On the roof of our refrigerator, under a vented cover, a condenser draws in room air at the front and blows it out warm behind. Design the wall that keeps the warm air from coming round to the intake.

Depths are from the cabinet's front face, heights from the roof. The cover's underside is at 277 mm, and the side panels are 695.8 mm apart. The cover's intake slots run from 30 to 80 mm depth. The condenser's front is at 84 mm: 258 mm wide, 144 mm high, centred, its lower edge at 15 mm. The cooling unit's foot also begins at 84 mm and lies on the roof.

A hinge bracket stands on the roof 311 to 342 mm right of centre, back to 81 mm. In front, the battery's strap and a cable tube reach back to 63 mm at most. Five leads must pass forward, 240 mm right of centre and 130 mm up, without chafing.

It is put in from above before the cover, which is then screwed to it. The air behind reaches about 45 °C; the only load is fan pressure. 2,000 a year.

Only 4 mm of depth lies between the intake slots and the condenser, so the wall is a single upright sheet at 82.5 mm. Fan pressure is slight, so 0.6 mm is enough with folded edges. Galvanised steel needs no paint in this hidden place. It is laser cut and folded.

The window is 258 × 144 mm, the size of the condenser's face, which lies 0.9 mm behind it. Nearly all the intake air therefore goes through the fins.

The folds turn whichever way is free:
- The top and side edges turn back by 20 mm. A top fold turned forward would cover part of the intake slots.
- The bottom edge turns forward, because the cooling unit's foot lies right behind. This fold spans only 600 mm, to miss the hinge bracket. It is 18 mm deep and ends at 65.1 mm, 2.1 mm behind the cable tube. At 20 mm, like the other folds, it would leave only 0.1 mm, which is less than a folded edge varies.

The sheet is 692 mm wide, which leaves about 2 mm at each side for lowering it in. Two M4 screws hold it to weld nuts in the roof, and one ties the cover to its top fold. That one needs an M4 weld nut under the fold's 5 mm hole, welded on after folding, because nobody can reach a loose nut there once the cover is on. The nut is a bought piece, so the model shows only its hole. The leads pass through a 20 mm hole sized for a rubber grommet.

The model, in build123d:

```python
"""Air partition. Keeps the condenser's warm air from coming round to its intake.

Heights (z) count from the floor here; the roof is at z = 1855."""

from build123d import *

WIDTH, DEPTH, TOP = 697, 795, 2133
BASE, ROOF = 145, 1855
SHEET, BEND, LAP = 0.6, 1, 20  # skin gauge, inside radius and laps
OPEN_H = 1544
X = WIDTH / 2
MID = (BASE + ROOF) / 2
CEILING = MID + OPEN_H / 2
COVER_T = 1
CLEAR = 5
BAFFLE_T = 0.8
FLAP_X = 282
KNUCKLE = (-4, TOP + 1.5)
LEAF_HOLE = (15, 17)
LEDGE_T = 2
DECK_H = 12
DECK_T = 1.5
DECK_Y = (100, 750)
DECK = ROOF + DECK_H
COIL_L = 258
COIL_H = 150
TUBE_PITCH = 36
PLENUM = 66
MOUTH = 150
SOCKET = 8
CAPILLARY = 2
TUB_W = 460
PAN_Z = 1936
DISH_T = 0.8
CONDENSER, EVAPORATOR = Vector(0, 120, DECK + COIL_H / 2), Vector(0, 536, PAN_Z + DISH_T + COIL_H / 2)
TUBES = [(c * TUBE_PITCH, r * TUBE_PITCH) for c in (-0.5, 0.5) for r in (-1.5, -0.5, 0.5, 1.5)]
LIQUID, HOT, FEED, VAPOUR = [coil + (SOCKET - MOUTH, *TUBES[k]) for coil in (CONDENSER, EVAPORATOR) for k in (3, 7)]
COMPRESSOR = Vector(-250, 235, DECK + 12)
INTAKE = (-30, 120, 117)
BACK = COMPRESSOR + INTAKE
LAGGING_X = BACK.X - CAPILLARY / 2
STAY_T = 2
BOARD_AT = Vector(246, 170, DECK - DECK_T + 8)
BATTERY = (103, 46, 70)
BATTERY_AT = Vector(225, 32, ROOF)
BRIDGE, BRIDGE_H = (280, 72), 45
BRIDGE_AT = Vector(292, 400, DECK)
SUPPLY_AT, RELAY_AT, THERMOSTAT_AT, EARTH_AT = [BRIDGE_AT + (0, y, BRIDGE_H) for y in (-62, 35, 85, 124)]
SUPPLY, RELAY, THERMOSTAT = (110, 60, 32), (34, 30, 28), (34, 36, 36)
PARTITION_Y, GROMMET_D = 82.5, 20
GROMMET_AT = Vector(240, PARTITION_Y, 1985)
TO_FRONT = Rot(90, 0, 0)
TO_BACK = Rot(-90, 0, 0)
DOWN = Rot(180, 0, 0)
SIDES = (-1, 1)
FLAP_HINGES = [Pos(s * FLAP_X, *KNUCKLE) for s in SIDES]
STAYS = [Pos(-193, LIQUID.Y, DECK), Pos(LAGGING_X, 590, DECK) * Rot(0, 0, 90)]
MAINS = {SUPPLY: Pos(SUPPLY_AT) * Rot(0, 0, 90), RELAY: Pos(RELAY_AT), THERMOSTAT: Pos(THERMOSTAT_AT)}
STRAP_Y, STRAP_T, BOX_W, EARS = 640, 1, 132, 9
SCREWS = {
    "baffle": [Pos(x, 620, CEILING - BAFFLE_T) * DOWN for x in (-215, 0, 215)],
    "lock": [Pos(x, -20, ROOF) * DOWN for x in (-298, -255)],
    "ledge": [Pos(x, 10, ROOF + LEDGE_T) for x in (-290, -220, 0)],
    "fascia": [h * Pos(s * LEAF_HOLE[0], -LEAF_HOLE[1], 0.5) for h in FLAP_HINGES for s in SIDES],
    "hinges": [h * Pos(s * LEAF_HOLE[0], LEAF_HOLE[1], 0.5) for h in FLAP_HINGES for s in SIDES],
    "cover front": [Pos(s * (X - LAP), 0, TOP - 12) * TO_FRONT for s in SIDES],
    "cover back": [Pos(0, DEPTH - SHEET, TOP - 12) * TO_BACK],
    "corners": [Pos(s * (X - 12), DEPTH, TOP - 12) * TO_BACK for s in SIDES],
    "laps": [Pos(s * (X - 12), DEPTH, 1990) * TO_BACK for s in SIDES],
    "cover top": [Pos(0, PARTITION_Y + 11, TOP)],
    "partition": [Pos(s * 200, PARTITION_Y - 11, ROOF + SHEET) for s in SIDES],
    "deck": [Pos(s * 270, y, ROOF + DECK_T) for s in SIDES for y in (DECK_Y[0] - EARS, DECK_Y[1] + EARS)],
    "shroud": [Pos(s * 60, CONDENSER.Y + PLENUM + 11, DECK - DECK_T) * DOWN for s in SIDES],
    "stays": [at * Pos(0, 25, STAY_T) for at in STAYS],
    "strap": [Pos(s * (TUB_W / 2 + STRAP_T + EARS), STRAP_Y, DECK + STRAP_T) for s in SIDES],
    "box": [Pos(BOARD_AT.X + s * (BOX_W / 2 + STRAP_T + EARS), BOARD_AT.Y, DECK + STRAP_T) for s in SIDES],
    "battery": [Pos(BATTERY_AT + (s * (BATTERY[0] / 2 + 0.5 + STRAP_T + EARS), 0, STRAP_T)) for s in SIDES],
    "bridge": [Pos(BRIDGE_AT + (0, s * (BRIDGE[0] / 2 + STRAP_T + EARS), STRAP_T)) for s in SIDES],
    "mains": [at * Pos(s * (size[0] / 2 + 7), 0, 2) for size, at in MAINS.items() for s in SIDES],
}
CUT = Mode.SUBTRACT


class Flange:
    def __init__(self, height, foot=0, span=None, radius=None):
        self.height, self.foot, self.span, self.radius = height, foot, span, radius


def block(x0, x1, y0, y1, z0, z1, mode=Mode.ADD):
    with Locations((x0, y0, z0)):
        Box(x1 - x0, y1 - y0, z1 - z0, align=Align.MIN, mode=mode)


def holes(places, d, reach=12):
    with Locations(*places):
        Cylinder(d / 2, 2 * reach, mode=CUT)


def section(middle, t, r):
    """Cross-section of a folded sheet along its middle line."""
    with BuildSketch() as s:
        with BuildLine():
            FilletPolyline(*middle, radius=r + t / 2)
        trace(line_width=t)
    return s.sketch


def folded(plane, size, t, r=BEND, **flanges):
    """A sheet on a plane, within its outside size (x0, x1, y0, y1), with flanges to the west, east, south or north."""
    ways = {"west": (-1, 0), "east": (1, 0), "south": (0, -1), "north": (0, 1)}
    back = {side: (f.radius or r) + t for side, f in flanges.items()}
    flat = [edge - sum(ways[side]) * back.get(side, 0) for edge, side in zip(size, ways)]
    with BuildPart() as p:
        block(*flat, 0, t)
        for edge, (side, (i, j)) in zip(size, ways.items()):
            if f := flanges.get(side):
                a, b = f.span or (flat[2:] if i else flat[:2])
                tip = f.height if f.height > 0 else f.height + t
                knee = tip - t / 2 if f.height > 0 else tip + t / 2
                leg = [(-t / 2, knee), (f.foot, knee)] if f.foot else [(-t / 2, tip)]
                with BuildSketch(Plane((edge, (a + b) / 2) if i else ((a + b) / 2, edge), (i, j, 0), (j, -i, 0))):
                    add(section([(-back[side] - 1, t / 2), (-t / 2, t / 2), *leg], t, f.radius or r))
                extrude(amount=(b - a) / 2, both=True)
    return plane.location * p.part


lap = Flange(-LAP)
with BuildPart() as p:
    add(folded(Plane.XZ.offset(-PARTITION_Y - SHEET), (2.5 - X, X - 2.5, ROOF, TOP - COVER_T), SHEET,
               west=lap, east=lap, north=lap, south=Flange(LAP - 2, span=(-300, 300))))  # clears the cable tube
    with Locations((0, PARTITION_Y, CONDENSER.Z)):
        Box(COIL_L, 4, 4 * TUBE_PITCH, mode=CUT)
    holes([Pos(GROMMET_AT) * TO_FRONT], GROMMET_D)
    holes(SCREWS["partition"] + SCREWS["cover top"], CLEAR)

result = p.part
```
